When a hand drill runs in reverse, up to 8 N m tries to unscrew its chuck; the tightened mounting thread resists first, and this screw must hold whatever gets past it. Measured forward from the spindle's shoulder, the spindle ends at 14 mm with an M5 left-hand hole 12 mm deep, and the chuck has a 5.8 mm clearance hole leading to a 90 degree conical seat that widens to 8 mm at 30 mm. The user fits the screw from the front with a hexagon key, through open jaws 10.3 mm apart, and one goes with each of 200,000 chucks a year.

The left-hand thread means that a chuck turning loose tightens the screw. At this volume it is cold headed with its socket from 23MnB4, the thread is rolled, and the screw is hardened and blackened.

- The 7.5 mm head fills most of the 8 mm seat and still passes the jaws with 1.4 mm a side.
- Seated, the top of the head stands near 30.2 mm. A length of 23.5 mm puts the tip near 6.7 mm, so about 7 mm of thread holds in the spindle and the tip stays well clear of the hole's end at 2 mm.
- The socket takes a 3 mm key and is 1.7 mm deep, about as deep as the head is high. A blend of 2 mm radius under the head thickens the wall round the socket's floor.
- The thread stops 3 mm below the top, short of that blend. A 0.5 mm point helps it to start in a hole the user can't see.

The model, in FreeCAD:

```python
"""Screw, drawn about z, with the top of its head at z = 0 and its tip toward -z.

Seated, z = 0 lies near 30.2 mm from the spindle's shoulder, and +z points forward.
"""

import math

import FreeCAD as App
import Part
from FreeCAD import Vector

SCREW_D = 5
SCREW_L = 23.5
SCREW_POINT = 0.5
HEAD_D = 7.5
HEAD_RIM = 0.4
HEAD_BLEND = 2
SOCKET_AF, SOCKET_MOUTH = 3, 3.6
SOCKET_DEPTH = 1.7

r, head = SCREW_D / 2, HEAD_D / 2

# The blend between the shank and the 45 degree underside of the head
blend_x = r + HEAD_BLEND
blend_z = r - head - HEAD_RIM - HEAD_BLEND * math.tan(math.radians(22.5))
blend_start, blend_mid, blend_end = [
    Vector(blend_x + HEAD_BLEND * math.cos(math.radians(a)), 0,
           blend_z + HEAD_BLEND * math.sin(math.radians(a)))
    for a in (135, 157.5, 180)
]

# Half section; the conical mouth stops halfway down, inside the hexagon
outline = Part.makePolygon([
    blend_end,
    Vector(r, 0, SCREW_POINT - SCREW_L),
    Vector(r - SCREW_POINT, 0, -SCREW_L),
    Vector(0, 0, -SCREW_L),
    Vector(0, 0, -SOCKET_DEPTH / 2),
    Vector(SOCKET_MOUTH / 4, 0, -SOCKET_DEPTH / 2),
    Vector(SOCKET_MOUTH / 2, 0, 0),
    Vector(head, 0, 0),
    Vector(head, 0, -HEAD_RIM),
    blend_start,
])
blend = Part.Arc(blend_start, blend_mid, blend_end).toShape()
section = Part.Face(Part.Wire(outline.Edges + [blend]))
screw = section.revolve(Vector(0, 0, 0), Vector(0, 0, 1), 360)

# Hexagon socket, with a corner on +x
corner_r = SOCKET_AF / 2 / math.cos(math.radians(30))
corners = [Vector(corner_r * math.cos(math.radians(a)), corner_r * math.sin(math.radians(a)), 0)
           for a in range(0, 360, 60)]
hexagon = Part.Face(Part.makePolygon(corners + corners[:1]))
screw = screw.cut(hexagon.extrude(Vector(0, 0, -SOCKET_DEPTH)))

result = screw
Part.show(result)
```
